Rear half of the gearbox that rocks a toy robot's head. Datum: the split plane (y = 0, y backwards) and the head's pivot axis; x sideways, z up, mm. Steel pins lie along y, centred on the split: Ø4 × 30 at z 0, Ø3 × 26 at z −23, Ø2 × 20 at z −37.7 and z −49.95. The gears' rear faces are at y 1.4, 6.4 and 6.6, from the top down; the head's lever ends at y 10.6 and swings upwards out of the box.

The motor lies along x at z −58.95: can 25 long from x 8.3, 20.1 high, 15.1 deep. Its shaft points to −x. A Ø6.1 bearing boss stands out 1.6 at the shaft's end and 1.5 at the other, where two terminals, 6.6 above and below the axis, stand out 3. The front half offers screw bosses at (±20.6, −34) and (14, −74.3). A circuit board's face sits at y 15.5, with screws at (±21.5, −59). The trunk has ribs at y 12.6, and a Ø8.15 seat for the pivot's end, 16.7 deep from the split. The pivot brings 45 N to this half. Plastic-safe grease, as others can crack ABS; 60,000 a year.

Gear centres matter most, so every journal and the motor's cradle stand on the same mould core. ABS holds those centres well, and the pins are steel, so no shaft turns directly under load in a thin wall.

The half is a tray, 12.5 mm deep with 1.7 mm walls. Its journals are blind, so the pins are trapped when the box closes. Three of them rise as hubs to 0.2 mm behind their gears and set the end play. The pivot's journal goes outwards instead, as an 8 mm boss that plugs into the trunk's seat: 45 N over 4 × 3.8 mm is 3 MPa, and it passes on without bending the box.

Two ribs are cut to the can's outline and a third stands before its end; they hold the motor when the halves meet. The top is open for the lever. Outside, two screw posts and four small rests carry the board clear of the wall. Three 2 mm lugs take the screws.

The part in build123d (millimetres):

```python
"""Gearbox rear. Heights here count from the floor under the robot: the pivot's axis, the brief's z 0, is at z 110."""

import math
from build123d import *

INNER_WALL = 1.7
RIB = 1.3
DRAFT, RIB_DRAFT = 1, 0.6
PLAY, LEAD_IN = 0.15, 0.4
BOARD_PILOT = 1.65
BOARD_CLEAR = 2.2
BOARD_BOSS = 4.4
BOARD_SCREW_L = 6
LUG_T, LUG_R = 2, 3.4
BOARD_T = 1.2
PIVOT_Z = 110
CRANK_DROP = 23
FINE = 0.5
COARSE = 0.6
WORM_TEETH = 24
PINION_TEETH = 14
WHEEL_TEETH = 35
WORM_D = 6
PIVOT_D, PIVOT_L, GEAR_PIN_D, GEAR_PIN_L, SHAFT_D, SHAFT_L, RUN = 4, 30, 2, 20, 3, 26, 0.2
OUTPUT_FACE, SECOND_FACE, FIRST_FACE = (-10.6, -3.2, 1.4), (-2.7, 3.2, 6.4), (-2, 2, 6.6)
MOTOR_D = 20.1
MOTOR_FLATS = 15.1
MOTOR_L = 25
MOTOR_CAP = 5
MOTOR_X = 8.3
MOTOR_BOSS = 6.1
MOTOR_TAB_AT = 6.6
BOX_HALF, BOX_LEFT, BOX_TOWER, BOX_NECK, JOURNAL_D = 12.5, -25, ((17.5, 89.6), (13.2, 99.5), (8.5, 103)), 7.5, 8
BOX_SCREWS = ((-20.6, 76), (20.6, 76), (14, 35.7))
MAIN_BOARD_AT = (0, 15.5, 51)
MAIN_SCREW_X = 21.5
MAIN_REST = (12, 6.5)
CRANK_Z = PIVOT_Z - CRANK_DROP
SECOND_Z = CRANK_Z - COARSE * (PINION_TEETH + WHEEL_TEETH) / 2
FIRST_Z = SECOND_Z - FINE * (PINION_TEETH + WHEEL_TEETH) / 2
MOTOR_Z = FIRST_Z - (FINE * WORM_TEETH + WORM_D) / 2
BOX_RIGHT = MOTOR_X + MOTOR_L + INNER_WALL + 0.3
BOX_FLOOR, BOX_ROOF = (MOTOR_Z + side * (MOTOR_D / 2 + INNER_WALL + 0.8) for side in (-1, 1))
BOX_MOUTH = BOX_TOWER[1][1] - 2
JOURNAL_Y = PIVOT_L / 2 + 1.6
MAIN_PILOT_END = MAIN_BOARD_AT[1] + BOARD_T - BOARD_SCREW_L - 0.6


def tan(degrees):
    return math.tan(math.radians(degrees))


def paired(*spots):
    return [(side * x, rest) for x, rest in spots for side in (1, -1)]


def quartered(spot):
    return paired(spot, (spot[0], -spot[1]))


def upright(y):
    """The sketch plane for (x, z) at depth y; it faces the front."""
    return Plane.XZ.offset(-y)


def taper(start, end, d, draft):
    """A round pin that is d across at its start and grows by the draft."""
    way = Vector(end) - Vector(start)
    plane = Plane(start, z_dir=way)
    return Solid.make_cone(d / 2, d / 2 + way.length * tan(draft), way.length, plane) if draft else Solid.make_cylinder(d / 2, way.length, plane)


def pins(spots, y0, y1, d, draft=0):
    return [taper((x, y0, z), (x, y1, z), d, draft) for x, z in spots]


def bores(shape, spots, mouth, end, d, draft=RIB_DRAFT):
    """Cored holes that narrow by the draft, with a lead-in at the mouth; shape is pins."""
    lead = mouth + math.copysign(LEAD_IN, end - mouth)
    return [hole + cone for hole, cone in zip(shape(spots, lead, end, d, -draft), shape(spots, lead, mouth, d, 45))]


def drafted(sketch, amount, draft=DRAFT):
    """The sketch extruded, and narrowing by the draft as it goes."""
    way = sketch.faces()[0].normal_at() * amount
    prisms = [Solid.extrude(face, way) for face in sketch.faces()]
    return [prism.draft([f for f in prism.faces() if abs(f.normal_at().dot(way)) < 1e-6], Plane(sketch.faces()[0].center(), z_dir=way), draft) for prism in prisms]


def rib(a, b, root, top, thickness=RIB):
    """A drafted rib between two places (x, z), from depth root to its top."""
    with BuildSketch(upright(root)) as foot:
        with Locations(Location(((a[0] + b[0]) / 2, (a[1] + b[1]) / 2), math.degrees(math.atan2(b[1] - a[1], b[0] - a[0])))):
            Rectangle(math.dist(a, b), thickness + abs(top - root) * tan(RIB_DRAFT))
    return drafted(foot.sketch, root - top, RIB_DRAFT)[0]


def gearbox_outline(depth):
    tower = [(BOX_TOWER[0][0], BOX_ROOF), *BOX_TOWER, (BOX_NECK, PIVOT_Z), (BOX_NECK / 2, PIVOT_Z + BOX_NECK - 1)]
    with BuildSketch(upright(0)) as outline:
        Polygon((BOX_LEFT, BOX_ROOF), (BOX_LEFT, BOX_FLOOR), (BOX_RIGHT, BOX_FLOOR), (BOX_RIGHT, BOX_ROOF), *tower, *[(-x, z) for x, z in tower[::-1]], align=None)
        if depth:
            offset(amount=-depth, kind=Kind.INTERSECTION)
        fillet([v for v in outline.sketch_local.vertices() if v.Y < BOX_ROOF + 1 and abs(v.X) > BOX_TOWER[0][0] + 1], 3 - depth)
    return outline.sketch


def motor_can(grow, top, length):
    with BuildSketch(Plane.XY.offset(top)) as outline:
        Circle(MOTOR_D / 2 + grow)
        Rectangle(2 * MOTOR_D, MOTOR_FLATS + 2 * grow, mode=Mode.INTERSECT)
    return Solid.extrude(outline.sketch.face(), (0, 0, -length))


MOTOR = Pos(MOTOR_X, 0, MOTOR_Z) * Rot(0, -90, 0)


def gearbox_half(side, hubs):
    """A tray with the motor's cradle and a blind journal for each axle; hubs: where the journals end inside."""
    floor, wall = side * (BOX_HALF - INNER_WALL), side * BOX_HALF
    with BuildPart() as room:
        add(drafted(gearbox_outline(INNER_WALL), -floor))
        with BuildSketch(upright(0)) as top:  # open above the crank
            with Locations((0, BOX_MOUTH)):
                Rectangle(BOX_RIGHT, BOX_RIGHT, align=(Align.CENTER, Align.MIN))
        add(drafted(top.sketch, -floor))
    with BuildPart() as half:
        add(drafted(gearbox_outline(0), -wall))
        add(room.part, mode=Mode.SUBTRACT)
        for x in (MOTOR_X - RIB / 2 - 0.1, MOTOR_X + 4, MOTOR_X + MOTOR_L - MOTOR_CAP - 2):
            add(rib((x, BOX_FLOOR + 1), (x, BOX_ROOF - 1 if x > MOTOR_X else MOTOR_Z + 6), floor, 0))
        add([MOTOR * motor_can(0.05, 0, MOTOR_L + 0.1), taper((MOTOR_X - 3, 0, MOTOR_Z), (BOX_RIGHT + 1, 0, MOTOR_Z), MOTOR_BOSS + 0.1, 0)], mode=Mode.SUBTRACT)
        with Locations(*[(BOX_RIGHT, 0, MOTOR_Z + up * MOTOR_TAB_AT) for up in (1, -1)]):
            Box(6, 4, 2.4, mode=Mode.SUBTRACT)
        add(pins([(0, PIVOT_Z)], wall, side * JOURNAL_Y, JOURNAL_D, -RIB_DRAFT) + pins([(0, CRANK_Z)], wall, side * (SHAFT_L / 2 + 1.5), SHAFT_D + 3.4))
        journals = ((PIVOT_Z, PIVOT_D + 0.05, PIVOT_L), (CRANK_Z, SHAFT_D + 0.05, SHAFT_L), (SECOND_Z, GEAR_PIN_D + 0.05, GEAR_PIN_L), (FIRST_Z, GEAR_PIN_D + 0.05, GEAR_PIN_L))
        for (z, d, length), hub in zip(journals, (floor, *hubs)):
            if abs(hub - floor) > 0.01:
                add(pins([(0, z)], hub, floor, d + 2.5, DRAFT))
            end, draft = side * (length / 2 + PLAY), RIB_DRAFT if z >= CRANK_Z else 0
            add(bores(pins, [(0, z)], hub, end, d + 2 * abs(end - hub) * tan(draft), draft), mode=Mode.SUBTRACT)  # each pin is held by its ends
    return half.part


def box_lugs(y):
    with BuildSketch(upright(y)) as lugs:
        for x, z in BOX_SCREWS:
            with Locations(Location((x, z), 90 if z < BOX_FLOOR else 90 + math.copysign(90, x))):
                Circle(LUG_R - 0.6)
                Rectangle(LUG_R + 0.3, 2 * LUG_R - 1.2, align=(Align.MIN, Align.CENTER))
    return lugs.sketch


_, board_y, board_z = MAIN_BOARD_AT
screws = paired((MAIN_SCREW_X, board_z))
with BuildPart() as rear:
    add(gearbox_half(1, (OUTPUT_FACE[2] + RUN, SECOND_FACE[2] + RUN, FIRST_FACE[2] + RUN)))
    extrude(box_lugs(0), -LUG_T)
    add(pins(screws, board_y, BOX_HALF, BOARD_BOSS, DRAFT) + pins([(x, board_z + z) for x, z in quartered(MAIN_REST)], board_y, BOX_HALF, 2.4, 2))
    add(pins(screws, MAIN_PILOT_END, BOX_HALF - INNER_WALL, BOARD_BOSS, DRAFT))
    add(bores(pins, screws, board_y, MAIN_PILOT_END, BOARD_PILOT) + pins(BOX_SCREWS, 0, LUG_T, BOARD_CLEAR), mode=Mode.SUBTRACT)

result = rear.part
```
